Please design the support for a camera of up to 2 kg inside a sealed, tilting housing. The camera must come out together with the housing's front frame, so it hangs from that frame alone.

Distances run back from the frame's rear face, heights from the lens axis. The frame has two M4 threads, 18 mm either side of centre and 58 mm below the axis. The camera's base is 32 mm below the axis, with 1/4-20 threads 44.8 and 84.8 mm back. The housing's floor is 68.5 mm below the axis.

The housing tilts from 75° below level to upright, and the aim may wander by 0.3° in all, gears included, so the support should use only a small part of that. Jolts reach 3 g. Each robot has two, so 200 are needed a year.

Stiffness decides here, not strength. With the camera level, 19.6 N hangs about 65 mm from the frame, and the load's direction changes as the housing tilts, so the sag turns into an aiming error. A 56 mm wide shelf of 5 mm sheet changes slope by 19.6 × 65² / (2 × 70 000 × 583) = 0.001 rad, or 0.06°. The tab, which bends above its screws, adds about 0.04°. In 3 mm the two would come to 0.46°, more than the whole allowance.

So it is one strip of 5 mm 5052, laser-cut and bent once, with a 7.5 mm inside radius to suit the thickness. Two ribs of 3 mm sheet are welded under it. The shelf is 96 mm long and has two 6.6 mm holes for the camera's screws. The tab turns down 34 mm, takes the two M4 screws in 4.5 mm holes and ends 2.5 mm above the housing's floor.

A 3 g jolt bends it by 3.8 N m, about 20 MPa across the tab at its screw holes, even without the ribs' help. Beside a weld, 5052 still bears about 65 MPa before it yields.

Over the whole tilt, though, the bent strip alone is not stiff enough. With the lens up, the weight pulls along the lens axis, 34.5 mm above the shelf's middle, and turns the camera the same way as when level: 19.6 × 34.5 × 65 / (70 000 × 583) = 0.0011 rad, or 0.06°, and another 0.03° in the tab. At 45° up the two loads add to 0.7 × (0.10 + 0.09) = 0.13°; at 75° down the camera turns about 0.06° the other way. So the aim would wander by about 0.2°, two thirds of the allowance instead of a small part. That is why a 3 mm rib stands under each long edge of the shelf, welded to shelf and tab, 29 mm deep at the tab and 20 mm at the shelf's end. It reaches past the M4 screws, so it stiffens the tab as well. Even at 20 mm the two ribs have 2 × 3 × 20³ / 12 = 4000 mm⁴, seven times the shelf's 583, which brings the wander down to 0.2 / 7, or about 0.03°, a tenth of the allowance. Each rib's corner is cut off to clear the bend, and the welds run along the outside, because the M4 heads lie only 3.5 mm from the ribs.

CAD program (CadQuery, mm):

```python
"""Camera tray. x runs back from the frame's rear face; z = 0 is the shelf's top, 32 below the lens axis.
CASE_FRONT and CAMERA_FEET count forward from the housing's tilt axis."""

import cadquery as cq

CASE_FRONT = 134
CASE_GAP = 0.8
CAMERA_TRAY, CAMERA_TRAY_T, CAMERA_TRAY_Y, CAMERA_TAB_SCREW, CAMERA_FEET = (96, 56, 34), 5, -32, (18, -58), (50, 90)
CAMERA_RIB = (3, 20)  # thickness, and depth at the shelf's end
CLEAR = {3: 3.4, 4: 4.5, 5: 5.5, 6: 6.6, 8: 9, 10: 11}

CAMERA_TAB_SCREWS = [(s * CAMERA_TAB_SCREW[0], CAMERA_TAB_SCREW[1]) for s in (-1, 1)]

length, width, tab = CAMERA_TRAY
rib_t, rib_end = CAMERA_RIB
bend = 1.5 * CAMERA_TRAY_T  # inside radius
relief = bend + 2  # clears the bend
rib = [(CAMERA_TRAY_T + relief, -CAMERA_TRAY_T), (length, -CAMERA_TRAY_T), (length, -CAMERA_TRAY_T - rib_end), (CAMERA_TRAY_T, -tab), (CAMERA_TRAY_T, -CAMERA_TRAY_T - relief)]

tray = (
    cq.Workplane("XZ")
    .polyline([(length, 0), (0, 0), (0, -tab), (CAMERA_TRAY_T, -tab), (CAMERA_TRAY_T, -CAMERA_TRAY_T), (length, -CAMERA_TRAY_T)])
    .close()
    .extrude(width / 2, both=True)
    .edges(cq.selectors.NearestToPointSelector((0, 0, 0)))
    .fillet(bend + CAMERA_TRAY_T)
    .edges(cq.selectors.NearestToPointSelector((CAMERA_TRAY_T, 0, -CAMERA_TRAY_T)))
    .fillet(bend)
)
tray = tray.cut(
    cq.Workplane("YZ")
    .pushPoints([(x, y - CAMERA_TRAY_Y) for x, y in CAMERA_TAB_SCREWS])
    .circle(CLEAR[4] / 2)
    .extrude(CAMERA_TRAY_T)
)
tray = tray.cut(
    cq.Workplane("XY")
    .pushPoints([(CASE_FRONT + CASE_GAP - z, 0) for z in CAMERA_FEET])  # for the camera's two 1/4-20 screws
    .circle(CLEAR[6] / 2)
    .extrude(-CAMERA_TRAY_T)
)
for y in (width / 2, rib_t - width / 2):  # flush with the long edges, welded along the outside
    tray = tray.union(cq.Workplane("XZ", origin=(0, y, 0)).polyline(rib).close().extrude(rib_t))

result = tray
```
